- Carries fault current from a panel's earthing contacts down to its earth bar: 20 kA for one second.
- Datum: the upper bolt, M10, and the front face of the 30 × 5 copper comb that it clamps.
- Lower joint: M10, 635 below, on the front face of a 30 mm high earth bar, 218 further back.
- On the way down: a slot of 32 × 7 in a steel shelf, 45 below.
- Power cables stand on both sides, 66 from the bolts' line, 36 thick, their axes 48 back. Their connectors, 82 across, lie 200 below and reach past the comb's face to the front.
- A transformer block covers the rear wall from 144 to 256 below. Cable cleats on the floor reach up to 684 below.
- Indoors, bolted once. Yearly need: 1200.

The transformer block shuts the direct way down the rear wall. So the dropper goes down in front, passes back between two cables near the floor, and turns up onto the earth bar. Between the connectors there are 50 mm, which leaves 10 on each side of a 30 mm bar. The low run clears the cleats by 9.5.

Copper of 30 × 5 has 150 mm². At 20 kA that is 133 A/mm², which warms it by about 110 K in one second; a bolted copper joint stands that.

All bends lie across the 5 mm thickness, with 5 mm inside radius, so flat bar is simply bent and drilled, and no plate is wasted on a piece some 950 long. The ends reach 15 past the centres of their 11 mm holes, so each joint overlaps on a full 30 × 30. Only the joints are tinned, to keep their resistance low as the copper ages.

CAD program (FreeCAD, mm):

```python
"""Earth dropper."""

import FreeCAD as App
import Part
from FreeCAD import Vector

WALL_Y, WALL = 280, 3  # rear face and thickness of the steel wall behind the comb
CABLE_WALL_Y = 495
EARTH_WIDE = 30
EARTH_THICK = 5
EARTH_JOINT_Z = 800
EARTH_BAR_Z = 165
EARTH_Y, EARTH_BAR_Y = WALL_Y - WALL - EARTH_THICK, CABLE_WALL_Y - EARTH_THICK  # the bar lies behind the cables
EARTH_BEND = 5
DROPPER_LOW = 128
EARTH_HOLE = 11

half = EARTH_WIDE / 2
outer = -DROPPER_LOW + EARTH_THICK / 2
inner = outer - EARTH_THICK


def earth_dropper_line():
    """Down before the cables, back between two of them, and up onto the bar. x runs down and z to the rear;
    the upper bolt's axis is at x = -800, y = 0, and the comb's front face at z = 272."""
    start, end = -EARTH_JOINT_Z - half, -EARTH_BAR_Z - half
    return [
        (start, EARTH_Y - EARTH_THICK),
        (outer, EARTH_Y - EARTH_THICK),
        (outer, EARTH_BAR_Y),
        (end, EARTH_BAR_Y),
        (end, EARTH_BAR_Y - EARTH_THICK),
        (inner, EARTH_BAR_Y - EARTH_THICK),
        (inner, EARTH_Y),
        (start, EARTH_Y),
    ]


def bend_edges(shape, x):
    """The edges across the bar at x."""
    return [e for e in shape.Edges
            if abs(e.CenterOfMass.x - x) < 1e-4 and abs(e.CenterOfMass.y) < 1e-4]


points = [Vector(x, -half, z) for x, z in earth_dropper_line()]
profile = Part.Face(Part.makePolygon(points + points[:1]))
dropper = profile.extrude(Vector(0, EARTH_WIDE, 0))
dropper = dropper.makeFillet(EARTH_BEND + EARTH_THICK, bend_edges(dropper, outer))
dropper = dropper.makeFillet(EARTH_BEND, bend_edges(dropper, inner))

for x, top in ((-EARTH_JOINT_Z, EARTH_Y), (-EARTH_BAR_Z, EARTH_BAR_Y)):
    hole = Part.makeCylinder(EARTH_HOLE / 2, EARTH_THICK + 2, Vector(x, 0, top - EARTH_THICK - 1))
    dropper = dropper.cut(hole)

result = dropper
Part.show(result)
```
